A plastic tub forms the cargo hold of a delivery vehicle, and this panel carries the tub's bottom. It lies on three lengthwise aluminium supports, which run from the hold's front end to 1,050 mm: one from 1 mm left to 26 mm right of the centreline, two with their inner edges 250 mm out. Lengths run from the hold's front end. Six M6 screws in 11 mm sleeves pass through, 262 mm each side, at 95, 525 and 955 mm. Crates stand on 34 mm wide tracks above those screws, but up to 100 kg of loose goods may lie spread out in between, and potholes triple their weight. Underneath, 120 x 50 mm pads that hold the batteries down are glued on at 705 mm, 146 mm each side. Wheel housings leave 620 mm of width, and the tub is 1,130 mm long. Ribs run across the tub's bottom at 205, 415, 635, 845 and 1,045 mm; at each, over a length of 90 mm, it rises up to 6 mm off the panel. It can get damp. 200 a year; weight matters.

The load is spread and the supports are close, so a sheet of 9 mm birch plywood, cut on a router with its face grain across the hold, is enough. Varnish keeps out the damp. It measures 600 x 1,110 mm.

Most of a solid sheet would do nothing, so I cut sixteen windows of 205 x 90 mm, which remove 43% of its area. Slats 35 mm wide remain, at a pitch of 125 mm, and span at most 249 mm from support to support. Three slats lie under the tub's ribs and hardly touch it, so another may have to carry up to 250 mm of the hold's length. Its share of 100 kg at 3 g, spread over the 490 mm between the tracks, is then about 331 N. That bends it with 10.3 N m, or 22 MPa. Birch plywood breaks at about 40 MPa along its face grain, so the slats hold. The sheet's last 60 mm overhang the supports. The goods on the last 105 mm of the hold press with 273 N at 3 g; even if all of that hung 60 mm out on the 69 mm web along the centreline, it would cause 18 MPa, and birch plywood bears about 30 MPa across its face grain. The windows' 25 mm corners keep cracks from starting.

At 705 mm I leave a web 70 mm wide in place of a slat, so the 50 mm battery pads have wood behind their whole face. The screw holes are 12 mm and lie in the solid strips along the sides, over the outer supports.

The part in CadQuery (millimetres):

```python
"""Floor. x runs left from the centreline, y to the rear with the hold's front end at 345, z up from the underside."""

import cadquery as cq

RAIL_X = 290
BEARER_X = RAIL_X - 14
BEARER_Y = 870
FLOOR_T = 9
FLOOR_HOLE = 12
FLOOR_SCREW_Y = (440, BEARER_Y, 1300)
FLOOR_SCREWS = [(x, y) for x in (-BEARER_X + 14, BEARER_X - 14) for y in FLOOR_SCREW_Y]
FLOOR_WINDOW, FLOOR_WINDOW_X, SLAT_PITCH = (205, 90, 25), 137, 125  # width, length, corner radius; the slats between them span from bearer to bearer
TUB_Y = (345, 1475)
KEEPER_Y = 1050

FLOOR_Y = (TUB_Y[0], TUB_Y[1] - 20)
FLOOR_WINDOWS = [
    (x, KEEPER_Y + s * (80 + SLAT_PITCH * k))
    for x in (-FLOOR_WINDOW_X, FLOOR_WINDOW_X)
    for s, count in ((-1, 5), (1, 3))
    for k in range(count)
]

width, length, radius = FLOOR_WINDOW
windows = (
    cq.Workplane("XY")
    .pushPoints(FLOOR_WINDOWS)
    .rect(width, length)
    .extrude(FLOOR_T)
    .edges("|Z")
    .fillet(radius)
)

floor = (
    cq.Workplane("XY")
    .center(0, 0)
    .moveTo(0, sum(FLOOR_Y) / 2)
    .rect(600, FLOOR_Y[1] - FLOOR_Y[0])
    .extrude(FLOOR_T)
    .edges("|Z")
    .fillet(20)
    .pushPoints(FLOOR_SCREWS)
    .circle(FLOOR_HOLE / 2)
    .cutBlind(FLOOR_T)
    .cut(windows)
)

result = floor
```
